Between a vehicle's base plate and the bridge over its castors, a leg is needed that sets the bridge's height and place for welding and then ties the two together against about 1,100 N of upward pull. The base's top is 48 mm over the floor and its 12 mm plate has a slot of 40.4 x 9 mm; the bridge's underside is at 128 mm, and its 8 mm plate has a slot of 40.4 x 6.4 mm above the first, in line with it to 0.2 mm at the edge nearer the vehicle's middle. Castor wheels swing past on both sides and come within 60 mm of the centre line, the hall is dry, and 240 legs go into a year's vehicles.

This is a spacer that gets welded in, so its height matters most: 80 mm between shoulders, laser-cut from 6 mm S235. The shoulders rest on base and bridge and set the height without a gauge.

A 40 mm tab at each end finds the slot. The lower one goes 10 mm into the 12 mm base and the upper one 7 mm into the 8 mm bridge, so neither stands proud and there is a hollow for the weld. The bridge's slot leaves 0.2 mm a side and fixes the place along the vehicle. The base's slot is 3 mm wider than the tab, which is pushed to the edge nearer the vehicle's middle; at the other edge the leg would lean by up to 3 mm.

At 100 mm wide the leg stays 10 mm clear of the swinging wheels. The pull is tiny for this section, about 5 MPa even at the tabs. The thickness follows the bridge's slot and not the load.

The part in CadQuery (millimetres):

```python
"""Bridge leg. Sets a castor bridge's place and height; its face is at x = 0."""

import cadquery as cq

BASE_TOP = 48
TAB = (40, 10)
BULKHEAD_T = 6
BRIDGE_T = 8
LEG_W = 100
CASTOR_H = 128

leg = (
    cq.Workplane("YZ")
    .moveTo(0, (BASE_TOP + CASTOR_H) / 2)
    .rect(LEG_W, CASTOR_H - BASE_TOP)
    .extrude(-BULKHEAD_T)
    .moveTo(0, BASE_TOP)
    .rect(TAB[0], 2 * TAB[1])
    .extrude(-BULKHEAD_T)
    .moveTo(0, CASTOR_H)
    .rect(TAB[0], 2 * (BRIDGE_T - 1))
    .extrude(-BULKHEAD_T)
)

result = leg
```
